Nine M10 screws of grade 12.9, on a 78 circle, pull a robot's cast aluminium lower arm against the elbow reducer, and must hold its peak of 1029 N m by friction alone. Their heads, 16 across, would sink into the casting, which bears about 200 MPa, so this part goes between; it lies in a flat round recess 101 wide, with a 44 pocket in the middle where a grease nipple has to stay within reach. A cover keeps the place dry, and 300 are needed each year.

Tightened in full, each screw pulls with about 53 kN, and the joint holds 9 x 53 x 0.12 x 0.039 = 2.2 kN m, twice the peak. Under a bare head on an 11 mm hole, that pull would press the aluminium with 53,000 / 106 = 500 MPa.

One ring under all nine heads cures this. With 100 outside and 56 inside it has some 4500 mm² of face after the holes, so the mean pressure falls to 9 x 53,000 / 4500 = 106 MPa. C45 is hard enough for the heads, and 5 mm of thickness spreads their load.

The ring is cut by laser from ground plate, which brings both faces flat and parallel, so nothing is left to machine; it is tumbled, since the laser's burr would hold it off its seat, and then blackened. The holes lie midway across its width, with 5.5 of metal on either side, and the 56 bore leaves the nipple free.

The part in CadQuery (millimetres):

```python
"""J3 clamp ring, drawn where it sits in the lower arm: its axis lies along y through x = 0, z = 735, the elbow's axis J3, and the origin is on the shoulder's axis J2. The heads bear on its face at y = -177, and the face at y = -172 lies on the casting."""

import cadquery as cq

CLEAR = {3: 3.4, 4: 4.5, 5: 5.5, 6: 6.6, 8: 9, 10: 11, 12: 13.5}  # clearance holes

LOWER_ARM = 735  # J2 to J3
J3_SEAT = -85
J3_FACE = J3_SEAT - 35  # output face of the cycloidal reducer
RING_THICK = 5
J3_RING_SEAT = J3_FACE - 52

result = (
    cq.Workplane("XZ", origin=(0, J3_RING_SEAT, LOWER_ARM))
    .circle(50)
    .circle(56 / 2)  # bore
    .polarArray(78 / 2, 0, 360, 9)
    .circle(CLEAR[10] / 2)  # J3 output screw holes
    .extrude(RING_THICK)
)
```
